- Passes the motor's torque to the hollow input sleeve of a robot's swivel reducer, round a fixed cable tube of 70 mm outside diameter.
- Datum: the sleeve's end face, 118 mm across. It has a recess of 86 mm diameter, 3 mm deep, and six M5 threads on a 106 mm circle.
- Driving pinion: 25 teeth, module 2, 20°, thinned by 0.07 mm; axis 105 mm away; teeth from 0 to 20 mm above the datum.
- A ball bearing 80 × 100 × 10 steadies the free end, from 19 mm above the datum. Outside the bearing, a fixed roof lies at 19 mm.
- Peak torque 67 N m, both ways; about 1,200 rpm; in grease.
- Nothing preloads this axis, so play in the mesh shows at the tool: 0.16 mm at most.
- 200 a year.

The 105 mm centre distance and the 25-tooth pinion leave 80 teeth of module 2. At 67 N m the tooth force is 67/0.08 = 840 N. Over a 16 mm face that is 840/(16×2) = 26 MPa before the form factor, so strength is easy and accuracy decides. I turn and hob 16MnCr5, case-harden it and grind it. The teeth are thinned by only 0.07 mm, which makes 0.14 mm of play with the pinion.

A 2.5 mm spigot of 85.97 mm centres the gear in the sleeve. The 72 mm bore clears the tube by 1 mm all round. Past the teeth, an 86 mm shoulder sets the bearing at 19 mm on an 80.02 mm seat, with a 4 mm wall.

Only 3 mm remain between the gear's face and the roof. The six M5 screws therefore have countersunk heads; cap heads on the face, 5 mm high, would strike.

The part in FreeCAD (millimetres):

```python
"""Centre gear."""

import math
import FreeCAD as App
import Part
from FreeCAD import Vector

CLEARANCE = 5.5  # for the M5 screws
SUNK_HEAD = 2.24  # ISO 10642, times the thread
LEAD_IN = 0.5
Z = Vector(0, 0, 1)


def polar(radius, angle):
    return Vector(radius * math.cos(math.radians(angle)), radius * math.sin(math.radians(angle)), 0)


def ring(circle, count, start=0):
    return [polar(circle / 2, start + 360 * k / count) for k in range(count)]


def turned(points):
    """A solid of revolution about z, from (diameter, height)."""
    section = [Vector(d / 2, 0, z) for d, z in points]
    return Part.Face(Part.makePolygon(section + section[:1])).revolve(Vector(0, 0, 0), Z, 360)


def tooth_space(m, teeth, backlash):
    """The section of an involute tooth space, 20 degrees, that lies along +x."""
    r = m * teeth / 2
    base, root = r * math.cos(math.radians(20)), r - 1.25 * m

    def gap(radius):  # half the angle of a tooth space
        roll = math.acos(min(base / radius, 1))
        return math.degrees((math.pi * m / 2 + backlash) / (2 * r) + math.tan(roll) - roll - math.tan(math.radians(20)) + math.radians(20))

    flank = [(radius, gap(radius)) for radius in (root + 0.35 * m, r, r + 1.2 * m)]
    foot = flank[0][1] - math.degrees(0.22 * m / root)
    right, left = ([polar(radius, way * angle) for radius, angle in flank] for way in (-1, 1))
    edges = [Part.Arc(*right).toShape()]
    edges += Part.makePolygon([right[-1], Vector(r + 2 * m, 0, 0), left[-1]]).Edges
    edges.append(Part.Arc(*left[::-1]).toShape())
    edges += Part.makePolygon([left[0], polar(root, foot), polar(root, -foot), right[0]]).Edges
    return Part.Face(Part.Wire(edges))


TUBE = 70
SLEEVE_BORE = 86
BEARING_BORE = 80  # 6816
CENTRE_GEAR_SCREWS = ring(106, 6)
MODULE, TEETH, WIDTH = 2, 80, 16
THINNED = 0.035  # in modules
J1_BEARING_LIFT = 19

start, end = -2.5, J1_BEARING_LIFT + 9.5
spigot = SLEEVE_BORE - 0.03
tip = MODULE * (TEETH + 2)
shoulder = 86
seat = BEARING_BORE + 0.02
bore = TUBE + 2
cut = 2 * LEAD_IN

blank = turned([
    (spigot - cut, start), (spigot, start + LEAD_IN), (spigot, 0),
    (tip - cut, 0), (tip, LEAD_IN), (tip, WIDTH - LEAD_IN), (tip - cut, WIDTH),
    (shoulder, WIDTH), (shoulder, J1_BEARING_LIFT - LEAD_IN), (shoulder - cut, J1_BEARING_LIFT),
    (seat, J1_BEARING_LIFT), (seat, end - LEAD_IN), (seat - cut, end),
    (bore + cut, end), (bore, end - LEAD_IN), (bore, start + LEAD_IN), (bore + cut, start),
])
# the seam of the round faces goes into a tooth space, so that each tooth keeps a whole tip
blank = blank.rotated(Vector(0, 0, 0), Z, 180 / TEETH)

# a tooth points along +x
space = tooth_space(MODULE, TEETH, THINNED * MODULE).extrude(Vector(0, 0, WIDTH))
spaces = [space.rotated(Vector(0, 0, 0), Z, 360 * (k + 0.5) / TEETH) for k in range(TEETH)]
gear = blank.cut(spaces)

# countersunk screws
head = SUNK_HEAD * 5
drill = turned([(0, 0), (head, 0), (CLEARANCE, (CLEARANCE - head) / 2), (CLEARANCE, -WIDTH), (0, -WIDTH)])
result = gear.cut([drill.translated(at + Vector(0, 0, WIDTH)) for at in CENTRE_GEAR_SCREWS])

Part.show(result)
```
